- Set of 55 keys for a wafer saw's keypad, used with wet fingers. It also keeps water off the circuit board beneath.
- Datum: the keypad's middle.
- Above: a bezel 8 mm thick with windows of 15.1 × 14.6 mm. Fifteen columns at 16.5 mm pitch, in groups of 4, 3, 5 and 3 with 4 mm extra between; four rows at 18 mm.
- Columns 5 and 7 have no window in rows 2 and 4. In row 4, columns 3 and 4 share one of 31.6 mm.
- Below: the board, with a switch 1.5 mm high under each window's middle.
- Ten M3 screws clamp board and mat to the bezel: at x ±134, y ±28 mm, and in the three group gaps at y ±18 mm.
- Pressing force: 2 to 2.5 N.
- Room: an opening of 278 × 81 mm.
- 200 a year.

Fifty-five keys that move singly and still form one watertight skin call for moulded silicone. Webs this thin can't well be cut, so the mould pays even at 200 a year. It parts at the top of the mat.

The mat is 277 × 80 mm and 2.5 mm thick. The keys are 0.3 mm smaller than their windows all round and rise 9 mm, so they stand 1 mm above the bezel.

Under the keys the mat is hollowed to a 0.4 mm web, on which each key hangs. A 4 mm plunger ends 0.2 mm above its switch, so a resting key doesn't press it. The screws squeeze the mat, though, and 0.2 mm of squeeze would use up that gap. So each is tightened only a quarter turn past touching, which takes 0.13 mm and leaves 0.07 mm, and set with locking fluid. I estimate 2.4 N per key, to be tested, if the air under it can get away.

The board shuts every hollow, so a hollow by itself would trap its air. Closing the 0.07 mm that is left would squeeze the air under a key that stands alone by 3%, which adds about 0.8 N; in the longest run it would still add 0.2 N. The switch's own travel would add more, and every key would miss the 2.5 N. So grooves 2 mm wide and 1 mm deep in the mat's underside join all sixteen hollows. A key that stands alone then shares 54 times its own air, and the 0.8 N falls to under 0.02 N. With a switch that travels 0.25 mm it comes to 0.07 N, and the key to 2.47 N. The wide key has twice the area, so it moves twice the air and meets its pressure on twice the face: up to 0.3 N, which makes 2.7 N and misses the 2.5 N. The other keys rise a little on their webs and ease that; how far, the test must show. If it isn't enough, one 1 mm hole through the board, clear of the switches, would vent all sixteen hollows. The grooves keep clear of the mat's edge and the screw holes, so they let no water in. But if a web tears, water can reach every switch.

The hollows' corners have 2.5 mm radii. In the group gaps three or four corners surround each 3.4 mm screw hole. Square ones would come within 1.6 mm of its centre and break into it; rounded, they leave 0.8 mm of rubber.

The part in CadQuery (millimetres):

```python
"""Key mat. z = 0 lies 5 mm above the mat's top, where the keys begin.

Each key hangs on a thin web, and its plunger stands clear of its switch: about 2.4 N press it, as grooves let the air under it into the other hollows.
"""

import cadquery as cq

keypad_well = (277, 80)
key_pitch = (16.5, 18)
key_size = (14.5, 14)
key_gap = 4
key_top = 4
key_groups = (4, 7, 12)  # the columns at which a new group begins
well_depth, mat_t, web_t, web_w, plunger_d, plunger_gap, switch_h = 5, 2.5, 0.4, 1.5, 4, 0.2, 1.5
keypad_r = 3
groove_w, groove_h = 2, 1  # the air grooves between the hollows

CLEARANCE = {3: 3.4, 4: 4.5, 5: 5.5, 6: 6.6, 8: 9, 10: 11}


def both(reach):
    return -reach, reach


def middle(pair):
    return (pair[0] + pair[1]) / 2


def row(count, pitch, centre=0):
    return [centre + pitch * (k - (count - 1) / 2) for k in range(count)]


key_xs = [x + key_gap * (sum(k >= first for first in key_groups) - 1.5) for k, x in enumerate(row(15, key_pitch[0]))]
key_ys = row(4, -key_pitch[1])


def keys():
    """The middles of the keys, by their width: four groups, of four rows."""
    wide, blank = key_size[0], {(4, 1), (6, 1), (4, 3), (6, 3), (2, 3), (3, 3)}
    return {
        wide: [(x, y) for i, x in enumerate(key_xs) for j, y in enumerate(key_ys) if (i, j) not in blank],
        wide + key_pitch[0]: [(middle(key_xs[2:4]), key_ys[3])],
    }


keypad_spots = [(x, y) for x in both(134) for y in both(28)] + [
    (middle(key_xs[first - 1:first + 1]), y) for first in key_groups for y in both(key_pitch[1])
]
under = -well_depth - mat_t


def key_blocks():
    blocks = cq.Workplane("XY", origin=(0, 0, -well_depth))
    for wide, middles in keys().items():
        blocks = blocks.pushPoints(middles).rect(wide, key_size[1]).extrude(well_depth + key_top)
    return blocks.edges("|Z").fillet(1.5).edges(">Z").chamfer(0.5)


def key_hollows():
    """One under each run of keys."""
    hollows = cq.Workplane("XY", origin=(0, 0, under))
    for wide, middles in keys().items():
        hollows = hollows.pushPoints(middles).box(
            wide + 2 * web_w, key_size[1] + 2 * web_w, mat_t - web_t, centered=(True, True, False)
        )
    return hollows.edges("|Z").fillet(2.5)


def air_grooves():
    """One along the back row joins the groups, and one in each group joins its rows. All end inside the outer hollows."""
    grooves = cq.Workplane("XY", origin=(0, 0, under))
    grooves = grooves.pushPoints([(0, key_ys[0])]).rect(2 * key_xs[-1], groove_w).extrude(groove_h)
    return grooves.pushPoints([(x, 0) for x in key_xs[1::4]]).rect(groove_w, 2 * key_ys[0]).extrude(groove_h)


mat = (
    cq.Workplane("XY", origin=(0, 0, -well_depth))
    .rect(*keypad_well)
    .extrude(-mat_t)
    .edges("|Z")
    .fillet(keypad_r)
    .pushPoints(keypad_spots)
    .hole(CLEARANCE[3])
)

plungers = (
    cq.Workplane("XY", origin=(0, 0, under + switch_h + plunger_gap))
    .pushPoints([spot for middles in keys().values() for spot in middles])
    .circle(plunger_d / 2)
    .extrude(mat_t - switch_h)
)

result = mat.union(key_blocks()).cut(key_hollows()).cut(air_grooves()).union(plungers)
```
